We need a removable cap over the cable plugs on the side of a robot's elbow, proof against dust and spatter. Its datum is the centre of the housing rim's lower rear corner. The machined rim is the outline round four arcs, given as forward and up: 18.6 mm radius at (0, 0) and (0, 109), and 52.6 mm radius at (78, 34) and (78, 75). M5 threads, 14 mm deep, are at (114, 9), (114, 100), (−7, 116), (−10, 50) and (61, −10). A gasket keeps the cap 0.8 mm off the rim, and the cables bow out about 30 mm from it. A 15 mm cable sleeve lies clamped over (19, 19) and leaves past the datum corner, 44 degrees below horizontal, in a 21 mm square rubber grommet. 3,000 caps are used each year.

A deep, thin shell with five screw bosses and a cable notch suits pressure die casting at this volume. In A380 every hole is cast, and only the joint face is skimmed.

The cap is 38 mm deep with a 3.5 mm wall, which leaves 34.5 mm inside for cables that need 30. Its edge is flush with the housing's rim. The sides have 3 degrees of draft to leave the die.

The screw heads sit in recesses, 20 mm above the joint, so M5 × 30 screws are enough; heads on top would need about 50 mm. Each boss widens into the nearest wall.

The notch is open at the joint face, so the cap goes on over a cable already in place. It is 20.3 mm high, narrows with its draft from 20.7 mm at the joint to 19.6 mm at the top, and squeezes the 21 mm grommet. It cuts the rounded corner where the wall stands nearly square to the sleeve.

The part in CadQuery (millimetres):

```python
"""Pod cap.

The origin lies on the elbow's axis. The brief's datum is at x = -144, z = 140; forward is -x, up is +z.
The housing's rim is at y = 160, and the cap rises from it toward +y.
"""

import math
import cadquery as cq

DRAFT = 1.5
DIE_DRAFT = 2
GASKET = 0.8
CLEAR = {3: 3.4, 4: 4.5, 5: 5.5, 6: 6.6, 8: 9, 10: 11, 12: 13.5}
COUNTERBORE = {3: 6, 4: 7.5, 5: 9.5, 6: 11, 8: 14}


def polar(r, angle, at):
    return at[0] + r * math.cos(math.radians(angle)), at[1] + r * math.sin(math.radians(angle))


def disc(d, at):
    return [(*at, d / 2)]


def inset(rim, by):
    return [(u, v, r - by) for u, v, r in rim]


def arcs(rim):
    """Start, middle and end of the arc that each circle gives to the rim."""
    normals = [math.degrees(math.atan2(b[1] - a[1], b[0] - a[0]) - math.acos((a[2] - b[2]) / math.dist(a[:2], b[:2])))
               for a, b in zip(rim, rim[1:] + rim[:1])]
    out = []
    for (u, v, r), first, last in zip(rim, normals[-1:] + normals, normals):
        sweep = (last - first) % 360
        out.append([polar(r, first + sweep * k / 2, (u, v)) for k in range(3)])
    return out


def outline(rim, level):
    if len(rim) == 1:
        u, v, r = rim[0]
        return cq.Workplane(cq.Plane((u, level, v), (1, 0, 0), (0, 1, 0))).circle(r)
    bows = arcs(rim)
    profile = cq.Workplane("XZ", origin=(0, level, 0)).moveTo(*bows[0][0])
    for (_, middle, end), following in zip(bows, bows[1:] + bows[:1]):
        profile = profile.threePointArc(middle, end).lineTo(*following[0])
    return profile.wire()


def slab(rim, start, end, draft=DRAFT, edge=0):
    """The rim drawn from start to end, narrowing by the draft, with its far edge rounded."""
    far = inset(rim, abs(end - start) * math.tan(math.radians(draft)))
    solid = cq.Workplane(obj=cq.Solid.makeLoft([outline(rim, start).val(), outline(far, end).val()], True))
    if edge:
        solid = solid.faces(">Y").edges().fillet(edge)
    return solid


POD, POD_Y = [(-222, 174, 56), (-144, 140, 22), (-144, 249, 22), (-222, 215, 56)], 160
POD_SCREWS = [(-258, 149), (-258, 240), (-137, 256), (-134, 190), (-205, 130)]
BOSS_WAYS = [-145.2222, 145.2222, 45, 0, -90]  # from each screw to the nearest wall
POD_CLIP, POD_CLIP_TURN = (-163, 159), -134  # the sleeve points at the elbow axis
COVER_WALL, COVER_DRAFT, COVER_STOCK = 3.5, 3, 0.8
BLOCK_GROMMET, POD_EXIT = 21, POD_CLIP_TURN + 90  # squeezed in the cap's notch
RIM, LEVEL, DEPTH, EDGE = inset(POD, 3.5), POD_Y + GASKET, 38, 10
SCREW, HEAD = 5, 20
HARNESS_WAY = [(*polar(r, POD_EXIT, POD_CLIP), BLOCK_GROMMET / 2 - 0.1) for r in (15, 60)]
WAY_HIGH = BLOCK_GROMMET - 0.7


def rise(height):
    return LEVEL + height


def cover_boss(at, way):
    """A screw boss that widens into the nearest wall."""
    r = SCREW + 2 + DEPTH / 24
    return slab([(*at, r), (*polar(20, way, at), r + 10)], rise(DEPTH), rise(-4), 2.5)


def cover_room():
    room = slab(inset(RIM, COVER_WALL), rise(-COVER_STOCK - 1), rise(DEPTH - COVER_WALL), COVER_DRAFT, EDGE - 3)
    for at, way in zip(POD_SCREWS, BOSS_WAYS):
        room = room.cut(cover_boss(at, way))
    return room


def head_pins():
    d = COUNTERBORE[SCREW] + (DEPTH + 1 - HEAD) * 2 * math.tan(math.radians(DIE_DRAFT))
    return [slab(disc(d, at), rise(DEPTH + 1), rise(HEAD), DIE_DRAFT) for at in POD_SCREWS]


def shank_pins():
    d = CLEAR[SCREW] + (HEAD + 2) * 2 * math.tan(math.radians(DRAFT))
    return [slab(disc(d, at), rise(-2), rise(HEAD)) for at in POD_SCREWS]


def harness_way():
    return slab(HARNESS_WAY, rise(-2), rise(WAY_HIGH), DRAFT, 2)


skin = slab(RIM, rise(-COVER_STOCK), rise(DEPTH), COVER_DRAFT, EDGE)
tools = [cover_room(), *head_pins(), *shank_pins(), harness_way()]
part = cq.Workplane(obj=skin.val().cut(*[tool.val() for tool in tools])).clean()

# joint face
result = part.cut(outline(inset(RIM, -2), LEVEL).extrude(COVER_STOCK + 0.5))
```
